- Lifts a ratchet's pawl when a switch shaft turns 40 degrees, but may lag behind while load holds the pawl.
- Datum: shaft axis and the block's mid-plane.
- The shaft's rear pilot is 4.6 mm across, from 2.2 to 7.2 mm behind the mid-plane. The rear cheek has a 7.25 mm hole from 7.3 to 9.5 mm behind it; the steel strap behind the cheek has a 7.4 mm hole there.
- A torsion spring, 7 mm outside, surrounds the shaft in front of the pilot. It drives the lifter with 12 N mm, or 20 N mm when wound up.
- The shaft has a 2 mm dog, 5.2 mm above the axis and 1 mm to one side, from 1.4 mm behind to 1.6 mm in front of the mid-plane. The spring holds the lifter against it.
- The pawl is 4.8 mm thick about the mid-plane. Its tail ends 3.9 mm below the axis.
- Wet, salty, unoiled; 2,000 a year.

The forces are small, 20 / 4.6 = 4.3 N at the pawl, but the shape has a bearing, a finger and a stop at different heights. Injection moulding in PA6-GF30 makes it in one piece that won't rust.

The body is a tube 7 mm outside with a 4.8 mm bore, so it turns both on the pilot and in the cheek's hole. It is 7.2 mm long and ends 0.1 mm inside the cheek's outer face. The arms of finger and dog are too wide for the hole, so the cheek's inner face keeps the lifter from sliding out.

Below the axis a 3 mm wide finger, centred at 4.6 mm radius, stands 3 mm forward of the tube. It overlaps the pawl's thickness by 3.1 mm. Its inner side is hollowed to clear the spring by 0.25 mm. Above the axis a 2 mm dog rests against the shaft's dog and takes the spring's leg. When load holds the pawl, the two dogs part and the spring winds up. The tube and the arms taper slightly toward the rear to leave the mould. The finger and dog, which would drag in it if they were straight over their 3 mm, taper forward by 0.55 degrees. That takes 0.03 mm a side off their tips, and the finger's hollow widens forward by as much. The pawl still meets the finger's root at its full 3 mm, so the lift stays the same.

The part in OpenSCAD (millimetres):

```openscad
// Lifter. Turns on the spindle's pilot and in the back cheek; its finger lifts the pawl. z = 0 is the face toward the spring.

$fn = 96;

PLAY = 0.1;
INSIDE = 9.525; // half the room between the strap's legs
CHEEK_IN = 7.3;
SPINDLE_D = 7;
ROCKER_FRONT = CHEEK_IN - 0.15;
PILOT_D = 4.6;
LIFTER_TOP = -2.25;
FINGER_R = 1.5;
FINGER_REACH = 4.6;
DOG_R = 1; // one on the spindle and one on the lifter; the spring holds them together
DOG_AT = 5.2;
DOG_LENGTH = 3;
LIFT_R = 3.2;
LIFT_WIRE = 0.6;
DRAFT = 0.55;
eps = 0.01;

finger = [0, -FINGER_REACH];
dog = [DOG_R, DOG_AT];
length = INSIDE - PLAY + LIFTER_TOP;

module post(at, r, h) {
    translate(at)
        cylinder(h = h, r1 = r, r2 = r - h * tan(DRAFT));
}

module arm(end) {
    mirror([0, 0, 1])
        hull()
            for (at = [[0, 0], end])
                post(at, FINGER_R, ROCKER_FRONT + LIFTER_TOP);
}

module lifter() {
    translate([0, 0, -length])
        cylinder(h = length, r1 = SPINDLE_D / 2 - 0.07, r2 = SPINDLE_D / 2);
    for (end = [finger, dog])
        arm(end);
}

// Finger and dog taper forward, and the hollow round the spring widens, to leave the mould
spring_room = LIFT_R + LIFT_WIRE / 2 + 0.25;

module hollow() {
    translate([0, 0, -eps])
        cylinder(h = DOG_LENGTH + 2 * eps, r1 = spring_room, r2 = spring_room + 0.03);
}

module finger_post() {
    difference() {
        post(finger, FINGER_R, DOG_LENGTH);
        hollow();
    }
}

module dog_post() {
    post(dog, DOG_R, DOG_LENGTH);
}

module bore() {
    translate([0, 0, -length - eps])
        cylinder(h = length + 2 * eps, r1 = PILOT_D / 2 + PLAY + 0.07, r2 = PILOT_D / 2 + PLAY);
}

difference() {
    union() {
        lifter();
        finger_post();
        dog_post();
    }
    bore();
}
```
